An arm that presses indicator ribbon on the soil has two parallel side plates, which carry its rollers and gears; three arms a year need six plates. From the pivot axle, with distances forward, the plate carries 4.7 mm cross axles at 48 and 120 mm, stub axles for gears at 24, 72 and 96 mm, a cross block at 40 mm and a feeler at 104 and 112 mm; the lifting piece lies against its face and can be pinned 16 mm forward, both on this line and up to 16 mm above it. Pins fit 4.9 mm bores and layers 8 mm apart, the lift servo can stall at 0.5 N m, and the arm works in dust and grit.

All the axles lie on one line at multiples of 8 mm, so the plate is a straight beam with sixteen holes on that pitch. Both plates can then be the same, and each uses the holes it needs. The cross axles turn directly in the 4.9 mm holes.

The lifting torque is the real load. One pin would let the lifting piece swivel, so a spur rises 16 mm from the beam and takes a second pin. At 0.5 N m the pair carries 500 / 16 = 31 N, even if one plate takes everything.

The section is 7.4 x 7.8 mm. Across a counterbored hole its modulus is about 46 mm³, so the stall torque gives 11 MPa, which ABS bears. I print it flat, with the layers along the bending plane, and drill the holes afterwards so that the gears keep their centres and the pins grip.

The model, in FreeCAD:

```python
"""Ribbon cheek: X runs backward from the pivot axle, so that forward is negative, and Y up.
A spur takes the second pin of the gusset, which is the lifting piece, so that the lift's torque passes through two pins"""

import FreeCAD as App
import Part
from FreeCAD import Vector
from math import dist

PITCH = 8
BEAM_WIDE, BEAM_THICK = 7.4, 7.8
PIN_HOLE = 4.9
COUNTERBORE = 6.2
COUNTERBORE_DEEP = 0.8
KIT_MODULE = 1
MIDDLE_TEETH = 24
GEAR_STEP = KIT_MODULE * MIDDLE_TEETH
TIP_U = -5 * GEAR_STEP
GUSSET_U = -2 * PITCH
SPUR_V = 2 * PITCH


def rod(d, z0, z1, spots=((0, 0),)):
    """Round bosses or holes along Z."""
    return [Part.makeCylinder(d / 2, abs(z1 - z0), Vector(x, y, min(z0, z1))) for x, y in spots]


def pin_holes(spots):
    """Counterbored holes through one beam's thickness."""
    half = BEAM_THICK / 2
    holes = rod(PIN_HOLE, -half, half, spots)
    for s in (-1, 1):
        holes += rod(COUNTERBORE, s * half, s * (half - COUNTERBORE_DEEP), spots)
    return holes


def on_pitch(path):
    """The hole places along a path: its corners, and each pitch between them."""
    spots = [path[0]]
    for a, b in zip(path, path[1:]):
        long = dist(a, b)
        steps = range(1, int(long / PITCH + 0.01))
        spots += [tuple(p + (q - p) * n * PITCH / long for p, q in zip(a, b)) for n in steps] + [b]
    return spots


RIBBON_CHEEK = [(0, 0), (TIP_U, 0)]

# The outline of the beam and its spur, from the pivot end round to the tip
r = BEAM_WIDE / 2
z = -BEAM_THICK / 2
pivot_low, pivot_high = Vector(0, -r, z), Vector(0, r, z)
spur_back, spur_back_top = Vector(GUSSET_U + r, r, z), Vector(GUSSET_U + r, SPUR_V, z)
spur_front_top, spur_front = Vector(GUSSET_U - r, SPUR_V, z), Vector(GUSSET_U - r, r, z)
tip_high, tip_low = Vector(TIP_U, r, z), Vector(TIP_U, -r, z)

outline = Part.Wire([
    Part.Arc(pivot_low, Vector(r, 0, z), pivot_high).toShape(),
    Part.LineSegment(pivot_high, spur_back).toShape(),
    Part.LineSegment(spur_back, spur_back_top).toShape(),
    Part.Arc(spur_back_top, Vector(GUSSET_U, SPUR_V + r, z), spur_front_top).toShape(),
    Part.LineSegment(spur_front_top, spur_front).toShape(),
    Part.LineSegment(spur_front, tip_high).toShape(),
    Part.Arc(tip_high, Vector(TIP_U - r, 0, z), tip_low).toShape(),
    Part.LineSegment(tip_low, pivot_low).toShape(),
])

part = Part.Face(outline).extrude(Vector(0, 0, BEAM_THICK))
part = part.cut(pin_holes([*on_pitch(RIBBON_CHEEK), (GUSSET_U, SPUR_V)]))

result = part
Part.show(result)
```
